We need a corner column, 682 mm high, for an enclosed benchtop laboratory machine; it carries an overhead gantry and hides the cables. Take a datum at its lower end. An M12 levelling foot enters from below at (-29, 15), with 30 mm of stem. A top plate is held down by an M12 screw at the same point and M6 screws at (-74.4, 19.9) and (-19.9, 74.4). A base plate lies against the plane x = 19, with M6 screws at y = 52, 22 and 100 mm up. Door openings begin at x = 19 and y = -19, and the outer side may reach 100 mm from the datum. A 14 mm cable bundle enters from the machine's inside 62 mm up and leaves through the top at (-42, 42). The gantry can pull up with 730 N. Users see and knock the outside. 160 a year.

The column is the same from end to end but for its holes, so it is sawn from a 6063 extrusion and powder coated. The section is a hollow quarter-round of 90 mm radius, which leaves a wide duct for the cables and no sharp outer corner to knock.

The outer wall is 3.5 mm. The walls beside the door openings are 8 mm, because the base plate's M6 screws find their thread in one of them; the slanting wall between them is 3.5 mm again. The M12 and M6 screws at the ends need metal inside the hollow, so round ports on webs run the full length; each end is then only tapped, 45 mm deep for the foot and 28 mm for the top screw. The 730 N pull enters through the top plate's screws and leaves through the two M6 screws of the base plate.

A 20 mm hole through the slanting inner wall takes a grommet for the cables. Three shallow grooves run down the round face.

The model, in CadQuery:

```python
"""Post left."""

import math
import cadquery as cq

PITCH = {2: 0.4, 2.5: 0.45, 3: 0.5, 4: 0.7, 5: 0.8, 6: 1, 8: 1.25, 10: 1.5, 12: 1.75}  # ISO 261 coarse

POST_HOLE = (20, 16)
POST_Y, POST_R = 255, 90  # centre of the post's round face, from the middle of the machine, and its radius; the part itself has that centre on its datum
POST_FACET, POST_FLAT = 19, 31
POST_WALL, POST_PAD = 3.5, 8
POST_Z, HOOD_Z = 73, 755
GROOVE_ANGLES, GROOVE_W, GROOVE_DEEP = (37, 45, 53), 2, 1.2
FOOT_AT = (29, 15)
POST_PORTS = [(77 * math.cos(math.radians(a)), 77 * math.sin(math.radians(a))) for a in (15, 75)]
POST_INLET = (1, 20, 135)
FRAME_ROWS = (95, 173)
POST_SCREWS = [(307, z) for z in FRAME_ROWS]


def boss(point, r, length, angle, height):
    """A round boss with a 5 mm rib that runs from its centre at an angle."""
    rib = cq.Workplane("XY").box(length, 5, height, centered=(False, True, False))
    return (
        cq.Workplane("XY")
        .circle(r)
        .extrude(height)
        .union(rib.rotate((0, 0, 0), (0, 0, 1), angle))
        .translate((*point, 0))
    )


def make_post():
    """An extrusion with a round, grooved face; it has ports for the foot and the top plate."""
    height = HOOD_Z - POST_Z
    flat, inner = POST_R - POST_FACET, POST_R - POST_WALL
    pad = POST_PAD - POST_FACET

    post = (
        cq.Workplane("XY")
        .polyline([(0, POST_R), (-POST_FACET, flat), (-POST_FACET, flat - POST_FLAT), (flat - POST_FLAT, -POST_FACET), (flat, -POST_FACET), (POST_R, 0)])
        .radiusArc((0, POST_R), -POST_R)
        .close()
        .extrude(height)
    )

    hollow = (
        cq.Workplane("XY")
        .polyline([(1.5, inner), (pad, 74), (pad, 37), (37, pad), (74, pad), (inner, 1.5)])
        .radiusArc((1.5, inner), -inner)
        .close()
        .extrude(height)
        .cut(boss(FOOT_AT, 9.5, 20, 225, height))
    )
    for x, y in POST_PORTS:
        hollow = hollow.cut(boss((x, y), 6, 12, math.degrees(math.atan2(y, x)), height))
    post = post.cut(hollow)

    post = post.cut(cq.Workplane("XY").center(*FOOT_AT).circle((12 - PITCH[12]) / 2).extrude(height))
    post = post.cut(cq.Workplane("XY").pushPoints(POST_PORTS).circle((6 - PITCH[6]) / 2).extrude(height))

    groove = cq.Workplane("XY").box(2 * GROOVE_DEEP, GROOVE_W, height, centered=(True, True, False)).translate((POST_R, 0, 0))
    for a in GROOVE_ANGLES:
        post = post.cut(groove.rotate((0, 0, 0), (0, 0, 1), a))

    top = cq.Workplane("XY", origin=(0, 0, height))
    inlet = cq.Plane(origin=(POST_INLET[0], POST_INLET[1], POST_INLET[2] - POST_Z), xDir=(0, 0, 1), normal=(1, 1, 0))
    return (
        post.cut(cq.Workplane("XY").pushPoints([FOOT_AT]).circle(12 / 2).extrude(45))
        .cut(top.pushPoints([FOOT_AT]).circle(12 / 2).extrude(-28))
        .cut(top.pushPoints(POST_PORTS).circle(6 / 2).extrude(-16))
        .cut(
            cq.Workplane("YZ", origin=(-POST_FACET, 0, 0))
            .pushPoints([(y - POST_Y, z - POST_Z) for y, z in POST_SCREWS])
            .circle(6 / 2)
            .extrude(POST_PAD)
        )
        .cut(cq.Workplane(inlet).circle(POST_HOLE[0] / 2).extrude(6))
    )


result = make_post().mirror("YZ")
```
